This part closes the top of a bench chiller's cabinet, 220 mm wide and 465 mm deep with 12.5 mm corner radii, and comes off for service; spilled glycol must run off outside. Measure from the middle of the front edge at the finished top. The side panels end 12 mm down and leave 161 mm open between them in front. A brace 158 mm wide has its front edge 3 mm back and its underside 14.4 mm down; the control panel starts 17.2 mm down. The rear panel's outer face is 466.9 mm back, with M4 nuts 26 mm either side of the middle, 21 mm down. The mains inlet on it has a flange from 38 to 70 mm right, which starts 20 mm down, and ears from 29 to 79 mm right, which start 32 mm down. A rubber collar with a 49 mm sleeve and a 61 mm flange drops in 32 mm left and 283 mm back. Moulded caps cover the first 29 mm of every edge at each corner. No screw may show on the top, front or sides. 1,000 a year.

The cover has to hold without visible screws, so it hooks in front and is screwed behind. I fold it from 1.2 mm DC01 sheet, laser cut and powder coated, because 1,000 a year does not pay for a press tool.

In front, an 8 mm lip turns back under the brace. It overlaps the brace by 5 mm with 0.6 mm play, enough to swing the cover down. At the rear, an 18 mm skirt laps outside the rear panel, so a spill runs down the outside. On the right it would run onto the mains inlet, 2 mm below the skirt. To turn it aside, I glue a strip of silicone rubber, 5 mm square and 81 mm long, along the rear edge of the top with silicone sealant, from the right-hand cap to the middle. If it ended further right, a spill could follow the head of the right-hand screw, 22 to 30 mm from the middle, onto the inlet's ear. The strip is a piece of its own; the program draws the sheet alone. The screws sit 21 mm down, below that skirt, so a 68 mm wide lug reaches on to 31 mm. Its 5.4 mm holes leave 0.7 mm all round an M4 screw for adjustment.

The side and front skirts stop 16 mm from the corners, which avoids forming a closed corner; the caps hide the gaps from the side. They do not cover the six bend reliefs at the skirts' ends, slots 1.5 mm wide that reach 3.4 mm into the top, so left open they would let a spill drip into the cabinet. Once the caps are on, and before the cover goes onto the cabinet, I fill these slots and the joints between caps and top with neutral-cure silicone sealant. The 52 mm filler hole clears the collar's sleeve by 1.5 mm all round and stays well under its flange.

CAD program (build123d, mm):

```python
"""Top cover. The origin is on the floor under the middle of the front edge, 420 mm below the finished top; y runs back and z up."""

from build123d import *

WIDTH, DEPTH, HEIGHT, SIDES = 220, 465, 420, (-1, 1)
T, FRAME_T = 1.21, 1.9  # 18 and 14 gauge
BACK = DEPTH + FRAME_T  # outside of the rear panel
SKIRT, BROW = 12, 16.2  # the cover's edge at the sides and over the control panel
REAR_SKIRT, LUG_W, LUG_Z = 18, 68, 399  # the cover laps outside the rear panel, so that a spill runs off
EAVE = HEIGHT - SKIRT
POST_R = 12.5
PANEL_W = 160
FRAME_Y = 16
FILLER = (-32, 283)
CLINCH_M4 = 5.4
NECK = (51, 1.5)
X, Y, Z = Vector(1, 0, 0), Vector(0, 1, 0), Vector(0, 0, 1)


def seat(at, facing):
    return Plane(at, z_dir=facing).location


COVER_SCREWS = [seat((s * 26, BACK + T, LUG_Z), Y) for s in SIDES]


def block(x, y, z, mode=Mode.ADD):
    """A box between two limits on each axis; a single number is a width about zero."""
    limits = [v if isinstance(v, tuple) else (-v / 2, v / 2) for v in (x, y, z)]
    with Locations(tuple(sum(v) / 2 for v in limits)):
        Box(*[abs(b - a) for a, b in limits], mode=mode)


def holes(d, places, reach=7):
    with Locations(*places):
        Cylinder(d / 2, 2 * reach, mode=Mode.SUBTRACT)


def flange(corner, out, up, width, height, t=T, r=None, relief=False):
    """A square bend and its leg. The sheet runs along `out` to `corner`, the middle of the outside edge, and turns to `up`."""
    outer = (r or t) + t
    plane = Plane(corner, x_dir=out, z_dir=out.cross(up))
    if relief:
        with Locations(plane * Pos(0, t / 2)):
            Box(2 * outer, t, width + 3, mode=Mode.SUBTRACT)
        with Locations(*[plane * Pos(-outer - 0.2, t / 2, s * (width + 1.5) / 2) for s in SIDES]):
            Box(1, t, 1.5, align=(Align.MIN, Align.CENTER, Align.CENTER), mode=Mode.SUBTRACT)
            Cylinder(0.75, t, rotation=(90, 0, 0), mode=Mode.SUBTRACT)
    with BuildPart() as bend:
        with BuildSketch(plane):
            with Locations((-outer, outer)):
                Circle(outer)
                Circle(outer - t, mode=Mode.SUBTRACT)
                Rectangle(outer, outer, align=(Align.MIN, Align.MAX), mode=Mode.INTERSECT)
            with Locations((0, outer)):
                Rectangle(t, height - outer, align=(Align.MAX, Align.MIN))
        extrude(amount=width / 2, both=True)
    add(bend.part)


with BuildPart() as cover:
    with BuildSketch(Plane.XY.offset(HEIGHT)):
        with Locations((0, DEPTH / 2)):
            RectangleRounded(WIDTH, DEPTH, POST_R)
        with Locations(FILLER):
            Circle(NECK[0] / 2 + 0.5, mode=Mode.SUBTRACT)
    extrude(amount=-T)
    for s in SIDES:
        flange((s * WIDTH / 2, DEPTH / 2, HEIGHT), s * X, -Z, DEPTH - 2 * FRAME_Y, SKIRT, relief=True)
    flange((0, 0, HEIGHT), -Y, -Z, WIDTH - 2 * FRAME_Y, SKIRT, relief=True)  # all six reliefs are filled with sealant once the caps are on
    block(PANEL_W, (0, T), (HEIGHT - BROW + 2 * T, EAVE))
    flange((0, 0, HEIGHT - BROW), -Z, Y, PANEL_W, 8)  # lip that slides under the brace
    block(PANEL_W, (DEPTH, BACK - T), (HEIGHT - T, HEIGHT))
    flange((0, BACK + T, HEIGHT), Y, -Z, PANEL_W, REAR_SKIRT)  # a rubber strip glued on top before this bend keeps spills off the mains inlet
    block(LUG_W, (BACK, BACK + T), (LUG_Z - 10, EAVE))  # lug for the two screws
    holes(CLINCH_M4, COVER_SCREWS)

result = cover.part
```
